- Carries the knife edge of a port whose bolt ring turns freely. It is welded to the tube; the ring pulls it against a copper gasket.
- Datum: the face of the seated ring, which meets the neighbour's flange.
- Ring: seat 120.6 mm in diameter, 12.5 mm deep, on a shoulder with a 103 mm bore. It must still turn by hand after welding.
- Unbolted, the ring slides back off this piece, hangs 0.7 mm low on the tube and must go home again by hand.
- Knife edge to ISO 3669: tip on 115.3 mm, 0.65 mm behind the datum, 20° outer flank, inner floor at 1.2 mm.
- Tube: 101.6 mm outside, 97.4 mm bore, end 9 mm behind the datum, welded from inside.
- Sealing force about 145 kN.
- Ultra-high vacuum, 300 °C bake.
- Needed: 300 a year.

Welding comes after turning and may pull the piece out of round, so I make the outside 120.3 mm. That is 0.3 mm of play in the ring's seat.

The back lies 12.5 mm behind the datum and bears on the ring's shoulder: 145 kN over about 2,730 mm² is 53 MPa. It has to be parallel to the knife edge.

A ring hanging 0.7 mm low would catch on a square rear corner. A 20° lead-in takes 0.8 mm off the radius there; with the play it catches 0.95 mm and lifts the ring.

The ring's wall confines the gasket, so the 20° flank can run right out to the edge with no corner to cut. Behind, a socket of 101.9 mm, 3.5 mm deep, holds the tube against a step of its own bore.

I turn it from 304L hollow bar and cut the knife edge last, when little else can damage it.

CAD program (build123d, mm):

```python
"""Insert CF100."""

from math import radians, tan
from types import SimpleNamespace
from build123d import *

CF100 = SimpleNamespace(
    name="CF100",
    d=152, thick=20, holes=16, hole_d=8.4, bolt_circle=130.3, recess_d=120.6, knife_d=115.3,  # ISO 3669 DN100 CF
    tube_d=101.6, bore=97.4, setback=9,  # setback: from the face to the tube's end
    back_bore=107,  # in the back of the bolt ring
    ring_bore=103,  # the land on which a loose ring rides along the tube
    socket_d=101.9, seat_depth=12.5,  # tube socket, and the ring's seat for its insert
)
KNIFE_DEPTH = 0.65
FLOOR_DEPTH = 1.2
OUTER_SLOPE = 20
INNER_SLOPE = 70  # chosen to give the tip a right angle
EDGE_BREAK = 0.2
INSERT_PLAY = 0.3  # on the diameter, so that the ring still turns on a welded insert
LEAD_IN = 0.8  # on the insert's radius: it lifts a ring that hangs on the tube
LEAD_IN_ANGLE = 20
LEAD_IN_LENGTH = LEAD_IN / tan(radians(LEAD_IN_ANGLE))


def flank_z(cf, r):
    """Height of the knife's outer flank at a radius."""
    return -KNIFE_DEPTH - (r - cf.knife_d / 2) * tan(radians(OUTER_SLOPE))


def knife_edge(cf):
    """(r, z) from the recess wall inward: the wall's foot, the tip, the inner foot."""
    wall, tip = cf.recess_d / 2, cf.knife_d / 2
    inner_foot = tip - (FLOOR_DEPTH - KNIFE_DEPTH) / tan(radians(INNER_SLOPE))
    return [(wall, flank_z(cf, wall)), (tip, -KNIFE_DEPTH), (inner_foot, -FLOOR_DEPTH)]


def port_section(cf, thick):
    """Half section of a port's hollow: gasket recess, knife edge, bore and tube socket."""
    wall, bore, socket = cf.recess_d / 2, cf.bore / 2, cf.socket_d / 2
    with BuildSketch(Plane.XZ) as section:
        with BuildLine():
            Polyline((0, 0), (wall + EDGE_BREAK, 0), (wall, -EDGE_BREAK), *knife_edge(cf), (bore, -FLOOR_DEPTH),
                     (bore, -cf.setback), (socket, -cf.setback), (socket, EDGE_BREAK - thick),
                     (socket + EDGE_BREAK, -thick), (0, -thick), close=True)
        make_face()
    return section.sketch


cf = CF100

# The knife edge of a rotatable flange, with z = 0 at the face of its seated ring
with BuildPart() as insert:
    with BuildSketch():
        Circle((cf.recess_d - INSERT_PLAY) / 2)
    extrude(amount=-cf.seat_depth)
    back = insert.faces().sort_by(Axis.Z)[0]
    chamfer(back.edges(), LEAD_IN, LEAD_IN_LENGTH, reference=back)
    revolve(port_section(cf, cf.seat_depth), Axis.Z, mode=Mode.SUBTRACT)

result = insert.part
```
